The limb of an exoskeleton changes length by a flat bar sliding in an open channel. Something has to close that channel and keep the bar in. Take x along the limb from the joint axis, and y from the channel's middle.

- Channel: 42.2 mm wide inside and 60 mm outside, ending at x = 280. The tops of its walls are level, 0.1 mm above the bar.
- M4 threads in the walls at x = 105, 190 and 273, y = ±25.5.
- The bar is 42 mm wide. At full length it still reaches in to x = 185.
- A load of 500 N on the foot, 67 mm to the side of the bar, twists it about its length or bends it out of the channel, with up to 34 N m.
- Posts of a plastic cover leave 63 mm of width at x = 232.
- 800 a year, under the cover.

A flat plate on the two walls does this, and being symmetrical it fits either leg. It is laser-cut from 3.04 mm 5052 sheet, tumbled and anodised; no bend or machined face is needed, since the wall tops already set the bar's 0.1 mm play.

When the bar twists, one edge presses on the plate. The other edge presses on the channel's floor, 42 mm away, so the force is 34 / 0.042 = 810 N. Only the screws hold the plate down. At full length two of them take this force, 83 mm apart, and the plate gives between them, so the stiff bar bears beside the screws, 4.5 mm from their row. Even if the last screw took it all, through about 14 mm of plate, the stress is 810 x 4.5 / (14 x 3.04² / 6) = 170 MPa, still under the yield of about 190 MPa. Bent outward, with two thirds of the 94 mm under the plate as the lever, the bar presses with 34 / 0.063 = 540 N, close to the last two screws.

The plate runs from x = 95 to 279.5, half a millimetre short of the channel's end. It is 61 mm wide, covering both walls and passing between the cover's posts. Six 4.5 mm holes take the screws.

CAD program (FreeCAD, mm):

```python
"""Channel lid."""

import FreeCAD as App
import Part
from FreeCAD import Vector

THIN_PLATE = 3.04
LINK_L = 280
CHANNEL_W = 60
CHANNEL_SCREWS = [(x, y) for x in (105, 190, 273) for y in (-25.5, 25.5)]
CLEAR = {3: 3.4, 4: 4.5, 5: 5.5, 6: 6.6, 8: 9, 10: 11}
UP = Vector(0, 0, 1)


def rounded_plate(x0, x1, y0, y1, thickness, r):
    plate = Part.makeBox(x1 - x0, y1 - y0, thickness, Vector(x0, y0, 0))
    corners = [e for e in plate.Edges if e.BoundBox.ZLength > thickness / 2]
    return plate.makeFillet(r, corners)


def holes(points, along, d, depth):
    """Holes that start at points."""
    return [Part.makeCylinder(d / 2, depth, p, along) for p in points]


def at_height(points, z):
    return [Vector(x, y, z) for x, y in points]


def make_channel_lid():
    lid = rounded_plate(CHANNEL_SCREWS[0][0] - 10, LINK_L - 0.5, -CHANNEL_W / 2 - 0.5, CHANNEL_W / 2 + 0.5, THIN_PLATE, 4)
    return lid.cut(holes(at_height(CHANNEL_SCREWS, 0), UP, CLEAR[4], THIN_PLATE))


result = make_channel_lid()
Part.show(result)
```
